Datum: top of the upper bearing z = 0, on the rotor axis; mm.
- Top of a drone motor's rotor. It joins magnet ring, shaft and propeller, and should cool the coils.
- Magnet ring: 104 outside, 101 bore, top at z = 6; glued. The magnets in its bore reach up to z = 3.
- Shaft: 12.03, pressed in, its end at z = 16.5. The bearing's inner ring, 17 outside, supports the part at z = 0.
- Fixed parts below: bearing tower of 36 diameter up to z = 0; coils up to z = 6, from radius 36 to 46.
- Above: a flat 1.5 lid on z = 12, then the propeller hub with a 16 bore and 4.5 holes at (±13.5, ±8).
- Torque 10 N·m, lift 245 N, 4,200 rpm.
- Spray and dust.
- 2,400 a year.

This part centres three others on one axis, so it is turned from 6061 bar and then milled.

A spigot of 100.96 mm locates the magnet ring. In the middle a hub of 44 mm diameter holds the shaft in a 12.00 mm bore, a press of 0.03 mm. Its nose, 16 mm across, touches only the bearing's inner ring, and the rest stays 1.5 mm above the tower. On top, a pilot of 15.97 mm centres lid and propeller. Four M4 threads in the hub take the torque straight to the propeller.

Rim and hub are joined by a 2 mm web, 1 mm above the coils. Six holes of 20 mm leave 100 mm of web at 35 mm radius, so 10 N·m shears it at about 1.4 MPa. The holes also let air up from the coils. With the lid on, twelve slots of 16 mm in the rim throw that air outward, and the rotor becomes its own fan.

CAD program (OpenSCAD, mm):

```openscad
// Motor bell. The brief's z = 0, the top of the upper bearing, is z = 74 here (TOWER_TOP).

$fn = 192;
eps = 0.1;

LEAD_IN = 0.5;
TOWER_TOP = 74;
BEARING_BORE = 12;
BELL_D = 104;
YOKE_BORE = 101;
BELL_Z = 80;
BELL_TOP = 86;
BELL_WEB = [81, 83];
BELL_HUB_D = 44;
BELL_SLOTS = 12;
BELL_SLOT_W = 16;
BELL_VENTS = 6;
BELL_VENT_D = 20;
BELL_VENT_R = 35;
PILOT_D = 16;
PILOT_PLAY = 0.03;
PILOT_TOP = 90.5;
SHAFT_SEAT = BEARING_BORE;
HUB_SCREW_D = 4;
HUB_SCREWS = [for (x = [-13.5, 13.5], y = [-8, 8]) [x, y]];

BELL_SPIGOT = BELL_Z - 2.5;
BELL_RIM = BELL_D / 2 - 3.5;
BELL_HUB_Z = TOWER_TOP + 1.5;
BELL_NOSE_D = 16;

// Half a section from points [radius, z].
BELL_PROFILE = [
    [YOKE_BORE / 2 - 0.4, BELL_SPIGOT],
    [YOKE_BORE / 2 - 0.02, BELL_SPIGOT + 0.4],
    [YOKE_BORE / 2 - 0.02, BELL_Z],
    [BELL_D / 2, BELL_Z],
    [BELL_D / 2, BELL_WEB[1]],
    [BELL_D / 2 - 1, BELL_TOP]
];
BELL_PILOT = [
    [(PILOT_D - PILOT_PLAY) / 2, BELL_TOP],
    [(PILOT_D - PILOT_PLAY) / 2, PILOT_TOP - LEAD_IN],
    [PILOT_D / 2 - LEAD_IN, PILOT_TOP]
];

module bell_body() {
    rotate_extrude()
        polygon(concat(
            BELL_PROFILE,
            [
                [BELL_RIM, BELL_TOP],
                [BELL_RIM, BELL_WEB[1]],
                [BELL_HUB_D / 2, BELL_WEB[1]],
                [BELL_HUB_D / 2, BELL_TOP]
            ],
            BELL_PILOT,
            [
                [SHAFT_SEAT / 2, PILOT_TOP],
                [SHAFT_SEAT / 2, TOWER_TOP],
                [BELL_NOSE_D / 2, TOWER_TOP],
                [BELL_NOSE_D / 2, BELL_HUB_Z],
                [BELL_HUB_D / 2, BELL_HUB_Z],
                [BELL_HUB_D / 2, BELL_WEB[0]],
                [BELL_RIM, BELL_WEB[0]],
                [BELL_RIM, BELL_SPIGOT]
            ]
        ));
}

// the rim's slots pump cooling air through the windings
module rim_slots() {
    for (k = [0 : BELL_SLOTS - 1])
        rotate([0, 0, k * 360 / BELL_SLOTS])
            translate([BELL_RIM - 6, -BELL_SLOT_W / 2, BELL_WEB[1]])
                cube([12, BELL_SLOT_W, 5]);
}

module vents() {
    for (k = [0 : BELL_VENTS - 1])
        rotate([0, 0, k * 360 / BELL_VENTS])
            translate([BELL_VENT_R, 0, BELL_WEB[0] - eps])
                cylinder(d = BELL_VENT_D, h = BELL_WEB[1] - BELL_WEB[0] + 2 * eps);
}

module hub_screw_holes() {
    for (p = HUB_SCREWS)
        translate([p[0], p[1], BELL_HUB_Z - eps])
            cylinder(d = HUB_SCREW_D, h = BELL_TOP - BELL_HUB_Z + 2 * eps);
}

difference() {
    bell_body();
    rim_slots();
    vents();
    hub_screw_holes();
}
```
